- Covers the elbow motor of a robot arm and the cable opening round it, against dust and touch.
- Datum: the hood's seat face, y = 0 with y outward; x and z from the motor's axis.
- The opening has six sides, with corners near (62, -106), (62, 57), (-98, 57), (-98, 13), (-61, -66) and (35, -117). A flat seal lies round it.
- Threads M5 at (71, -70), (71, 38), (-107, 38), (-88, -30), (-30, -93) and (24, -122).
- The motor is 90 mm across flats and reaches y = 67. Its connector block, x = ±18 and z = 4 to 22, reaches y = 86; leads run from it toward -z.
- An equipment box overhangs everything above z = 64, from y = 26 outward.
- No load; removed for service.
- Needed: 1,000 a year.

The opening is lopsided, so the hood is too: a tapered shell from the six-sided mouth to a smaller crown 90 mm out. Folding that from sheet would take many seams, each a way in for dust. It is moulded in PC-ABS of flame class V0, since motor plugs lie underneath.

The taper also frees the part from its mould. The steepest side, along the top, still leans 4 mm over 90 mm, about 2.5°. Below, the shell stays wide at the mouth, where the leads pass.

Walls are about 3 mm. The inside of the crown lies at y = 87, only 1 mm above the connector block, so the block's height has to be held.

The flange is 13 mm wide round most of the mouth but shrinks to 4 mm along the top and ends at z = 63, short of the overhanging box. Both upper screws sit at the sides, where a driver can reach them. The seal has to bridge 178 mm between them without a screw.

The part in FreeCAD (millimetres):

```python
"""Elbow hood. Its seat face lies at y = 98 here, so each y is 98 more than from the brief's datum."""

import math
import FreeCAD as App
import Part
from FreeCAD import Vector


def rounded(corners):
    """An outline is a belt round circles (u, v, r), anticlockwise; r < 0 is hollow. This one rounds a polygon."""
    circles = []
    for before, (u, v, r), after in zip(corners[-1:] + corners, corners, corners[1:] + corners):
        a, b = math.atan2(v - before[1], u - before[0]), math.atan2(after[1] - v, after[0] - u)
        r = math.copysign(r, math.sin(b - a))
        k = r / (1 + math.cos(b - a))
        circles.append((u - k * (math.sin(a) + math.sin(b)), v + k * (math.cos(a) + math.cos(b)), r))
    return circles


def inset(circles, by):
    return [(u, v, r - by) for u, v, r in circles]


CLEAR = {3: 3.4, 4: 4.5, 5: 5.5, 6: 6.6, 8: 9, 10: 11, 12: 13.5, 16: 18.5}
COVER_WALL = 3
HOOD_SEAT, HOOD_END = 98, 188
HOOD_MOUTH = rounded([(64, -108, 12), (64, 59, 12), (-100, 59, 12), (-100, 12, 12), (-62, -68, 12), (36, -120, 12)])
HOOD_CROWN = rounded([(57, -60, 9), (57, 55, 9), (-95, 55, 9), (-95, 20, 9), (-54, -54, 9), (40, -70, 9)])
HOOD_FLANGE = [(x, min(z, 38), r + 13) for x, z, r in HOOD_MOUTH]  # its top edge stops at z = 63, below the equipment box
HOOD_SCREWS = [(71, -70), (71, 38), (-107, 38), (-88, -30), (-30, -93), (24, -122)]


def point(spot, height):
    u, v = spot
    return Vector(u, height, v)


def belt(circles):
    """For each circle of an outline: where the belt meets it, the middle of its arc, and where it leaves."""
    normals = [math.atan2(b[1] - a[1], b[0] - a[0]) - math.acos((a[2] - b[2]) / math.dist(a[:2], b[:2])) for a, b in zip(circles, circles[1:] + circles)]
    arcs = []
    for (u, v, r), start, end in zip(circles, normals[-1:] + normals, normals):
        sweep = (end - start) % math.tau if r > 0 else -((start - end) % math.tau)
        arcs.append([(u + r * math.cos(start + sweep * k), v + r * math.sin(start + sweep * k)) for k in (0, 0.5, 1)])
    return arcs


def outline(circles, height):
    arcs = [[point(spot, height) for spot in arc] for arc in belt(circles)]
    edges = []
    for arc, after in zip(arcs, arcs[1:] + arcs):
        edges.append(Part.Arc(*arc).toShape())
        edges.append(Part.LineSegment(arc[2], after[0]).toShape())
    return Part.Wire(edges)


def plate(circles, start, end):
    return Part.Face(outline(circles, start)).extrude(Vector(0, end - start, 0))


def lofted(sections, edges=(0, 0)):
    """A body through (outline, height) sections; edges: the radii round its first and last face."""
    body = Part.makeLoft([outline(circles, height) for circles, height in sections], True, True)
    for (_, height), r in zip((sections[0], sections[-1]), edges):
        if r:
            body = body.makeFillet(r, [e for e in body.Edges if all(abs(v.Y - height) < 1e-4 for v in e.Vertexes)])
    return body


def holes(spots, d, start, end):
    return [Part.makeCylinder(d / 2, end - start, point(spot, start), Vector(0, 1, 0)) for spot in spots]


def flange_root(cover, height):
    """Rounds the corner between a moulded cover's wall and the top of its flange by half the wall."""
    top = next(f for f in cover.Faces if isinstance(f.Surface, Part.Plane) and abs(f.CenterOfMass.y - height) < 1e-4)
    inner = min(top.Wires, key=lambda wire: wire.Length)
    return cover.makeFillet(COVER_WALL / 2, inner.Edges)


hood = lofted([(HOOD_MOUTH, HOOD_SEAT), (HOOD_CROWN, HOOD_END)], (0, 5))
hood = hood.fuse(plate(HOOD_FLANGE, HOOD_SEAT, HOOD_SEAT + COVER_WALL)).removeSplitter()
hood = flange_root(hood, HOOD_SEAT + COVER_WALL)
hood = hood.cut(lofted([(inset(HOOD_MOUTH, COVER_WALL), HOOD_SEAT), (inset(HOOD_CROWN, COVER_WALL - 0.4), HOOD_END - COVER_WALL)], (0, 2)))
hood = hood.cut(holes(HOOD_SCREWS, CLEAR[5], HOOD_SEAT, HOOD_SEAT + COVER_WALL))

result = hood
Part.show(result)
```
